A mower's blade motor is raised and lowered by 40 mm. Design the piece that holds the motor and slides on two rods. The origin is the motor's axis on its top face; y points to the rear. All heights are for the raised position.

- Motor: a pilot of 15.96 mm diameter, 5 mm high, four M3 threads at 33 mm radius on the diagonals, and a lead that leaves at (−16.3, −16.3) in a 9 mm grommet.
- Guide rods: 12 mm, at (±50, 0), with bought bushes of 14 mm outside diameter, 12 mm long, with 1 mm flanges.
- Upper stop: a plate (the bridge) with its underside at z = 35, which the bushes' flanges meet. A 10 mm hole at (−31, 31) lets the home magnet through, to 2 mm under the home switch.
- Lift nut: 16 mm body with a flange below, at (0, 52). It pushes with up to 270 N.
- Home magnet: 5 × 3 mm, its top at (−31, 31, 36).
- Two more 12 mm rods stand at (±42, 58).
- Moving mass is at most 2.5 kg; blade torque peaks at 1.4 N·m.
- 2,500 a year.

The nut pushes 52 mm behind the rods, so the carrier wants to tilt: 270 × 52 is 14 N·m. Long guides answer that. The rod bosses are 34 mm high with a bush in each end, so the guides span 36 mm with their flanges, and the upper flanges meet the stop at z = 35.

Tall bosses, thin walls and ribs in one piece suit die casting in A380. All walls and bosses are drafted upwards. At sharp inside corners a casting tends to crack and the die wears, so the roots of the rim, ribs and bosses have radii of 1 mm, and so have the upright corners between them. The short corners where the bosses rise from the tops of the rim and ribs are still drawn sharp; they too must be rounded before the die is made. Behind the nut, its boss would stand only 1.3 mm from the rim, which would leave no room for two such radii and only a thin blade of steel in the die; there a block 12 mm wide fills the gap to the height of the boss. The bores that matter are reamed after casting: 14 mm for the bushes, and 16 mm for the nut and the motor's pilot.

The floor is 3 mm thick with a rim 10 mm high in all. One rib runs between the rod bosses and another from the motor's boss to the nut, along the two paths of the load. A slim post lifts the magnet to its height. The outline narrows towards the nut and clears the rear rods by about 10 mm.

The part in CadQuery (millimetres):

```python
"""Motor carrier. A die casting, with reamed seats for the bushes, the nut and the motor's pilot.

Heights here are 197 more than in the brief: the motor's top face, the brief's z = 0, lies at CARRIER_Z.
"""

import math
import cadquery as cq

WALL = 3  # thickness of the floor
DRAFT = math.tan(math.radians(1))
CLEAR3 = 3.4
CAST_R = 1  # inside corners of the casting


def both(half):
    """Corners (x, y, radius) of the right half, and their mirror image."""
    return [*half, *((-x, *rest) for x, *rest in reversed(half))]


def polar(r, count, start=0):
    return [(r * math.cos(a), r * math.sin(a)) for a in (math.radians(start + 360 * k / count) for k in range(count))]


def outline(corners, inset, z):
    """A wire at height z through convex corners (x, y, radius), moved in by inset."""
    points = [cq.Vector(x, y) for x, y, _ in corners]
    bends = []
    for k, (_, _, r) in enumerate(corners):
        a = (points[k] - points[k - 1]).normalized()
        b = (points[(k + 1) % len(points)] - points[k]).normalized()
        turn = a.getAngle(b)
        tip = points[k] + cq.Vector(-a.y - b.y, a.x + b.x) * (inset / (1 + math.cos(turn)))
        leg = (r - inset) * math.tan(turn / 2) if r else 0
        bends.append((tip - a * leg, tip + b * leg))
    path = cq.Workplane("XY", origin=(0, 0, z)).moveTo(bends[-1][1].x, bends[-1][1].y)
    for start, end in bends:
        path = path.lineTo(start.x, start.y)
        if start != end:
            path = path.tangentArcPoint((end.x, end.y), relative=False)
    return path.close().val()


def tiers(corners, levels):
    """A drafted solid: one outline at several (height, inset)."""
    return cq.Workplane(obj=cq.Solid.makeLoft([outline(corners, inset, z) for z, inset in levels], True))


def rib(x, y0, y1, height):
    """A drafted block on the floor, from -x to x and y0 to y1 at its top."""
    return (
        cq.Workplane("XY", origin=(0, (y0 + y1) / 2, top))
        .rect(2 * x + 0.6, y1 - y0 + 0.6)
        .workplane(offset=height)
        .rect(2 * x, y1 - y0)
        .loft(ruled=True)
    )


def boss(x, y, d, root, tip, draft=DRAFT):
    """A drafted post along z, of diameter d at its tip."""
    height = tip - root
    return cq.Workplane(obj=cq.Solid.makeCone(d / 2 + height * draft, d / 2, height, cq.Vector(x, y, root)))


def pins(points, d, z0, z1):
    return cq.Workplane("XY", origin=(0, 0, z0)).pushPoints(points).circle(d / 2).extrude(z1 - z0)


def inside_corner(piece, edge):
    """Whether the piece's faces meet in a hollow along the edge."""
    middle = edge.positionAt(0.5)
    normals = [face.normalAt(middle) for face in edge.ancestors(piece, "Face").Faces()]
    across = normals[0] - normals[-1]
    return across.Length > 0.3 and piece.isInside(middle + across * 0.1)


SHIELD_PILOT = 16
BARREL_TOP = 191
LEAD_ANGLE = 225  # the lead leaves the motor across from its plug, so that it loops widely
CARRIER_Z, MOTOR_SCREWS, LEAD_HOLE = BARREL_TOP + 6, polar(33, 4, 45), polar(23, 1, LEAD_ANGLE)[0]
ROD_X = 50
SCREW_Y = 52
RODS = [(ROD_X, 0), (-ROD_X, 0)]
BRIDGE_Z = 232
CARRIER = both([(24, -40, 20), (45, -24, 15), (54, -3, 0), (54, 3, 0), (44, 31, 15), (13, 67, 10)])
BUSH_SEAT, NUT_SEAT, HOME_AT, HOME_Z = 14, 16, (-31, 31), BRIDGE_Z + 1  # the magnet rises through the bridge to 2 under the home switch
CARRIER_SEATS = [
    *((x, y, BUSH_SEAT, BRIDGE_Z - 1) for x, y in RODS),
    (0, SCREW_Y, NUT_SEAT, CARRIER_Z + 9.5),
    (0, 0, SHIELD_PILOT, CARRIER_Z + 14),
]  # place, bore, top

top, lean = CARRIER_Z + WALL, 1.5 * DRAFT
carrier = (
    tiers(CARRIER, [(CARRIER_Z, 0), (top + 7, 0.3)])
    .cut(tiers(CARRIER, [(top, 3), (top + 7, 2.5)]))
    .union(rib(ROD_X, -1, 1, 10))
    .union(rib(1, 0, SCREW_Y, 6))
    .union(rib(6, SCREW_Y, 65.5, 6.5))  # fills the narrow gap between the nut's boss and the rim
)
for x, y, d, z in CARRIER_SEATS:
    carrier = carrier.union(boss(x, y, d + 5, CARRIER_Z, z, lean)).cut(pins([(x, y)], d, CARRIER_Z, z))
carrier = carrier.union(boss(*HOME_AT, 7, top, HOME_Z)).cut(pins([HOME_AT], 5, HOME_Z - 3, HOME_Z))

# the roots, and the upright corners between the walls
casting = carrier.solids().val()
carrier = (
    carrier.edges()
    .filter(lambda e: e.positionAt(0.5).z < top + 5.5 and inside_corner(casting, e))
    .fillet(CAST_R)
)

carrier = carrier.cut(pins(MOTOR_SCREWS, CLEAR3, CARRIER_Z, top)).cut(pins([LEAD_HOLE], 9, CARRIER_Z, top))

result = carrier
```
